A sheet-aluminium hood over a robot's electronics ends in a slanting opening, and this part stiffens that end and carries its removable plastic cap. The plane leans 30° from upright. Measured in it, the hood's inside is 169 mm wide and leaves 169 mm of height, with the upper corners cut off by 40 mm across and 46 mm down. The cap bears with a rim 15 mm wide and is held by M4 screws at ±76.5 mm from the middle, 20 and 110 mm above the lower edge. A circuit card 90 mm wide and 120 mm long must come out endways for service. The only load is from hands; 300 a year are needed.

The part has to be welded to the hood, hold four threads and leave the largest opening it can. It is a flat ring, laser-cut from 4 mm aluminium 5052-H32, which welds to the hood's sheet.

The thickness comes from the screws: 4 mm gives M4 a thread one diameter long, so no nuts are needed behind the ring. The threads are cut after welding.

The outer edge follows the hood's inside, with its two cut corners. The ring is 19 mm wide along the sides, so the cap's 15 mm rim bears fully and 11 mm of metal stays between a screw's centre and the window. That leaves an opening 131 mm wide and 131 mm high, which the 90 mm card passes with room for fingers. The window's corners are rounded to 10 mm.

The part in build123d (millimetres):

```python
"""Hood frame. The I/O card comes out through its window."""

import math
from collections import namedtuple
from build123d import *

UP, FRONT, FAR = Vector(0, 0, 1), Vector(1, 0, 0), Vector(0, 1, 0)  # FRONT: toward the mould; FAR: along the beam to the press
DOWN = -UP
NEAR = -FAR
BOTH = (-1, 1)
BEAM_H = 130
BEAM_AT = Vector(0, 0, 2820)
BEAM_TOP = BEAM_AT.Z + BEAM_H
SEAT_STOCK = 2.5  # milled off a seat or a datum edge; it takes up the bow and twist of a weldment or an extrusion
SEAT_T = 10 - SEAT_STOCK
SEAT_TOP = BEAM_TOP + SEAT_T
Guide = namedtuple("Guide", "wide high waist screw hole head sink total gap block long steel bx by deep")
GUIDE20 = Guide(20, 17.5, 14.6, 5, 6, 9.5, 8.5, 30, 4.6, 44, 77.5, 50.5, 36, 32, 6)
GUIDE25 = Guide(23, 22, 16.6, 6, 7, 11, 9, 40, 5.5, 48, 84, 58, 35, 35, 8)
GUIDE25_LONG = GUIDE25._replace(long=104.6, steel=78.6, bx=50)
CARRIAGE_T = 20
KICK_Y = 4055
CARRIAGE_AT = Vector(0, KICK_Y, SEAT_TOP + GUIDE25_LONG.total)
CARRIAGE_TOP = CARRIAGE_AT.Z + CARRIAGE_T
KICK_W = 190
KICK_H = 60
KICK_REAR = -960
KICK_NOSE = 485
KICK_AT = Vector(KICK_NOSE, KICK_Y, CARRIAGE_TOP + GUIDE20.total)
KICK_TOP = KICK_AT.Z + KICK_H
HOOD_T = 2
HOOD_FAR = 76
HOOD_CORNER = 40
HOOD_SLANT = 30
HOOD_AT = Vector(KICK_REAR, KICK_Y, KICK_TOP)
BULKHEAD_T = 4
HOOD_CAP_T = 2.5
HOOD_CAP_RIM = 15


def frame(point, normal=UP, x=None):
    """A place whose z runs along normal."""
    return Location(Plane(point, x_dir=x or (FAR if abs(normal.X) > 0.9 else FRONT), z_dir=normal))


def spots(place, points):
    return [(place * Pos(*p)).position for p in points]


def boss(points, way, d, length, mode=Mode.ADD):
    """Cylinders that run from the points along way."""
    with Locations(*[frame(p, way) for p in points]):
        Cylinder(d / 2, length, align=(Align.CENTER, Align.CENTER, Align.MIN), mode=mode)


def bore(points, way, d, depth, lead_in=0):
    boss(points, way, d, depth, Mode.SUBTRACT)
    if lead_in:
        with Locations(*[frame(p, way) for p in points]):
            Cone(d / 2 + lead_in, d / 2, lead_in, align=(Align.CENTER, Align.CENTER, Align.MIN), mode=Mode.SUBTRACT)


def shape(plane, outline, radius=0):
    """A closed outline, its corners rounded."""
    with BuildSketch(plane) as flat:
        with BuildLine():
            Polyline(*outline, close=True)
        make_face()
        if radius:
            fillet(flat.vertices(), radius)
    return flat.sketch


Screws = namedtuple("Screws", "points way m length grip kind", defaults=["ISO4762"])
HOOD_MIDDLE, HOOD_INSIDE = (HOOD_FAR - HOOD_T - KICK_W / 2) / 2, HOOD_FAR - HOOD_T + KICK_W / 2
SLANT = Vector(-math.cos(math.radians(HOOD_SLANT)), 0, math.sin(math.radians(HOOD_SLANT)))
HOOD_BACK = frame(HOOD_AT + (0, HOOD_MIDDLE, 2 * HOOD_T), SLANT, NEAR)  # y runs up the slant
HOOD_BACK_H = 169
HOOD_CAP_HOLES = [(s * (HOOD_INSIDE / 2 - 8), y, 0) for s in BOTH for y in (20, 110)]
HOOD_CAP_SCREWS = Screws(spots(HOOD_BACK, HOOD_CAP_HOLES), SLANT, 4, 8, HOOD_CAP_T, "ISO7380")


def hood_outline(high, corner, inset=0, radius=3):
    half, low, top = HOOD_INSIDE / 2 - inset, inset, high - inset
    across, down = HOOD_CORNER - inset * 0.6, corner - inset * 0.6
    return shape(Plane.XY, [(-half, low), (half, low), (half, top - down), (half - across, top), (across - half, top), (-half, top - down)], radius)


HOOD_BACK_CORNER = HOOD_CORNER / math.cos(math.radians(HOOD_SLANT))

with BuildPart() as wall:
    extrude(hood_outline(HOOD_BACK_H, HOOD_BACK_CORNER), -BULKHEAD_T)
    extrude(hood_outline(HOOD_BACK_H, HOOD_BACK_CORNER, HOOD_CAP_RIM + 4, 10), -BULKHEAD_T, mode=Mode.SUBTRACT)
    bore(HOOD_CAP_HOLES, DOWN, HOOD_CAP_SCREWS.m, BULKHEAD_T)

result = wall.part
```
